A removable 48 V e-bike battery gives its power to a fixed mount through blade contacts, and this part is one pole of the mount: two blades that share a single 5.3 mm² lead and carry 50 A, 25 A each. Measured from the front face of the 3 mm thick nylon plate that holds it, and from mid-height, the blades stand 9 mm apart between centres and point forward into sprung clips made for 1.52 mm of thickness; the clips pinch 10.1 mm ahead with about 9 N a leg, need 5 mm of blade beyond the pinch and end 26 mm ahead, over a pocket floor 3.9 mm below. The plate reaches from 6.4 mm below to 4.1 mm above, 10 mm are free behind it, the pack may ride 0.7 mm high as it slides on, spray reaches the contacts, and 60,000 are needed a year.

One lead has to feed two blades, so I blank the part from 1.52 mm brass strip and fold it into a U. The web at the back joins the blades and takes the solder joint. Silver over nickel keeps the contact faces conducting in the wet.

Each blade is 6.5 mm high and has a 1.6 mm hole where the plate is moulded round it. The nylon runs through the hole and holds the blade against the clip's drag, about 2 x 9 N x 0.3 = 5.4 N. The hole is also the narrowest place: (6.5 - 1.6) x 1.52 = 7.4 mm², or 3.4 A/mm² at 25 A.

The blades reach 16.5 mm ahead of the plate, which puts their tips 6.4 mm past the pinch. They clear the pocket's floor by 0.65 mm at home, less than the 0.7 mm by which the pack may ride high, so a square tip could catch on the floor's edge. I round the tip's corners to 2.5 mm.

CAD program (FreeCAD, mm):

```python
"""Twin blade. The origin is at the back of the web, at mid-height and midway between the blades.
The blades point to -x, and the front face of the nylon plate is at x = -8.5."""

import FreeCAD as App
import Part
from FreeCAD import Vector

CONTACT_PITCH = 9
BLADE_T = 1.52
BLADE_H = 6.5
BLADE_L = 25
BLADE_TIP_R = 2.5
PLATE_AHEAD = 7
KEY_HOLE = 1.6


def rounded_block(x_end, width, radius):
    """Block from the blade tips to x_end, its upright edges there rounded."""
    block = Part.makeBox(BLADE_L + x_end, width, BLADE_H, Vector(-BLADE_L, -width / 2, -BLADE_H / 2))
    upright = [e for e in block.Edges
               if abs(e.CenterOfMass.x - x_end) < 1e-6 and abs(e.CenterOfMass.z) < 1e-6]
    return block.makeFillet(radius, upright)


# Strip standing on edge, bent to a U
outside = rounded_block(0, CONTACT_PITCH + BLADE_T, 2 * BLADE_T)
inside = rounded_block(-BLADE_T, CONTACT_PITCH - BLADE_T, BLADE_T)
blade = outside.cut(inside)

# Rounded tips
tip_edges = [e for e in blade.Edges
             if abs(e.CenterOfMass.x + BLADE_L) < 1e-6
             and abs(abs(e.CenterOfMass.z) - BLADE_H / 2) < 1e-6]
blade = blade.makeFillet(BLADE_TIP_R, tip_edges)

# The plate's plastic runs through the hole
key_hole = Part.makeCylinder(KEY_HOLE / 2, 2 * CONTACT_PITCH,
                             Vector(-PLATE_AHEAD, -CONTACT_PITCH, 0), Vector(0, 1, 0))
blade = blade.cut(key_hole)

result = blade
Part.show(result)
```
